A strip brush has to hang under a steel shelf in an indoor rack panel, and this part joins the two. The brush's steel channel is 3.8 ±0.25 mm wide, 4.1 ±0.38 high and 432 ±1.5 long, with legs leaning in 10 degrees and its centre 5 mm behind the panel's face; its bristles swing 60 degrees to front and rear, and a caught plug may pull them with 20 N in any direction. The shelf, 448 long, runs back to 18.5 mm from the face, behind a front wall 1.5 thick that hides 6.6 mm below the shelf's underside and meets it in a 1.2 mm inside radius; four 3 mm rivets at 12.5 mm from the face, ±65 and ±195 from mid-length, leave 1.5 mm of grip and need an 8.5 mm punch from below, cords rise behind the shelf, and 20,000 are needed a year.

The channel's scatter rules out a fixed tight slot. I extrude a pocket in 6063-T6, 4.28 mm wide and 4.5 high over its lips, slide the brush in from the end, and roll both 1 mm walls in by 10 degrees until they bear on the legs. Round lips then stand 1.7 mm apart under a 3.8 mm channel, so it can't drop out, and the bristles bend over a smooth edge.

A 20 N side pull at the lips, taken by only 10 mm of wall, gives about 66 MPa against a yield of 170. Dimples 434.6 mm apart stop the brush lengthwise and leave room for the longest one, 433.5 mm.

The foot is 1.5 mm thick, as the rivets' grip asks, and ends in a round nose for the cords. The rear wall stays 0.2 mm clear of the punch. A 1.2 mm outer corner matches the shelf's bend, 0.4 mm further back, and the height of 6.5 mm stays hidden. The profile is sawn to 442 mm, drilled, and anodised before the brush goes in.

CAD program (CadQuery, mm):

```python
"""Holder."""

from math import radians, tan
import cadquery as cq

DEPTH = 18.5
RIVET_COUNT, RIVET_PITCH, RIVET_Y = 4, 130, 12.5
RIVET_XS = [(i - (RIVET_COUNT - 1) / 2) * RIVET_PITCH for i in range(RIVET_COUNT)]
FOOT_HOLE = 3.2
BRUSH_Y = 5
CHANNEL_W = 3.8
CHANNEL_R = 1.25
LEAN = 10
SETBACK = tan(radians(45 + LEAN / 2))  # from a shoulder's tangent to its sharp corner, per mm of radius
CHANNEL_CORNER = CHANNEL_W / 2 + CHANNEL_R * (SETBACK - 1)
HOLDER_L = 442
WALL, WALL_H, FOOT_T = 1, 5, 1.5  # WALL_H: from the roof to the middle of the lips
LIP_W = 0.4  # reaches under the edge of each leg
OUTER_R, INNER_R = 1.2, 0.4
DIMPLE_D, DIMPLE_H, DIMPLE_PITCH = 2.4, 0.6, 437  # end stops, with room for the scatter of the brush's cut length


def holder_profile(lean):
    """Its walls lean in by so many degrees: 0 as extruded. The origin is the middle of the pocket's roof."""
    slope = tan(radians(lean))
    top, tip = CHANNEL_CORNER + WALL * (1 + slope), CHANNEL_CORNER - WALL_H * slope
    nose = DEPTH - BRUSH_Y - FOOT_T / 2
    shoulder = top - FOOT_T * slope
    # back, walls and foot, with a round nose for cords that rise behind the panel
    body = (
        cq.Workplane("YZ", origin=(-HOLDER_L / 2, 0, 0))
        .moveTo(-tip - WALL, -WALL_H)
        .lineTo(tip + WALL, -WALL_H)
        .lineTo(shoulder, WALL - FOOT_T)
        .lineTo(nose, WALL - FOOT_T)
        .threePointArc((nose + FOOT_T / 2, WALL - FOOT_T / 2), (nose, WALL))
        .lineTo(-top, WALL)
        .close()
        .extrude(HOLDER_L)
        .edges(cq.selectors.NearestToPointSelector((0, -top, WALL)))
        .fillet(OUTER_R)
        .edges(cq.selectors.NearestToPointSelector((0, shoulder, WALL - FOOT_T)))
        .fillet(INNER_R)
    )
    # pocket
    pocket = (
        cq.Workplane("YZ", origin=(-HOLDER_L / 2, 0, 0))
        .polyline([(-tip, -WALL_H), (tip, -WALL_H), (CHANNEL_CORNER, 0), (-CHANNEL_CORNER, 0)])
        .close()
        .extrude(HOLDER_L)
        .edges("|X and >Z")
        .fillet(INNER_R)
    )
    # lips
    lips = (
        cq.Workplane("YZ", origin=(-HOLDER_L / 2, 0, -WALL_H))
        .rarray(2 * tip + WALL - LIP_W, 1, 2, 1)
        .slot2D(WALL + LIP_W, WALL)
        .extrude(HOLDER_L)
    )
    return body.cut(pocket).union(lips)


closed = True

holder = (
    holder_profile(LEAN if closed else 0)
    .faces(">Z")
    .workplane(origin=(0, 0, WALL))
    .pushPoints([(x, RIVET_Y - BRUSH_Y) for x in RIVET_XS])
    .hole(FOOT_HOLE)
)
if closed:
    # a dimple is punched into the back beyond each end of the brush
    dimples = (
        cq.Workplane("XY")
        .rarray(DIMPLE_PITCH, 1, 2, 1)
        .eachpoint(cq.Solid.makeCone(DIMPLE_D / 2 - DIMPLE_H, DIMPLE_D / 2, DIMPLE_H, pnt=cq.Vector(0, 0, -DIMPLE_H)))
    )
    holder = holder.union(dimples).cut(dimples.translate((0, 0, WALL)))

result = holder
```
